- Covers the open ring-shaped well round a reducer on top of a robot arm's base, where leaves and grape juice would collect on the screws.
- Datum: the base's top face and the reducer's axis.
- The well is 151 mm across, in a round neck of 176. Four M3 threads lie in the neck on a 166 mm circle, at 45°.
- The reducer's fixed housing, 115 mm across, rises through the middle.
- The arm's turret turns 5.5 mm above the face. A fixed rubber buffer stands beside the neck and comes within 89 mm of the axis.
- No load but a dropped tool. Outdoors, hosed down now and then.
- Two a year.

The height is what's scarce: 5.5 mm under a turning casting must hold the cover and its screw heads. A flat ring 2 mm thick with low M3 button heads, 1.65 mm high, leaves 1.85 mm free. A printed cover would need more thickness to survive a dropped tool.

Outside, the ring ends with the neck at 176 mm. That is a radius of 88, 1 mm clear of the buffer. Inside it is 119 mm, which leaves 2 mm round the housing, so it drops on without touching. The gap keeps out leaves and most juice, but it isn't a seal.

Stainless 304 stands juice and water without a coat that the screws would chip. Ring and four 3.4 mm holes come from the laser in one cut, and tumbling takes off the burr.

The model, in CadQuery:

```python
"""Base ring."""

import cadquery as cq

CLEAR = {2.5: 2.9, 3: 3.4, 4: 4.5, 5: 5.5, 6: 6.6, 8: 9, 10: 11}  # metric screw sizes and their clearance holes
BASE_NECK = 176
BODY = 115
RING_SCREWS_PCD = 166


def make_base_ring():
    return (
        cq.Workplane("XY")
        .circle(BASE_NECK / 2)
        .circle((BODY + 4) / 2)
        .extrude(2)
        .cut(
            cq.Workplane("XY", origin=(0, 0, -1))
            .polarArray(RING_SCREWS_PCD / 2, 45, 360, 4)
            .circle(CLEAR[3] / 2)
            .extrude(4)
        )
    )


result = make_base_ring()
```
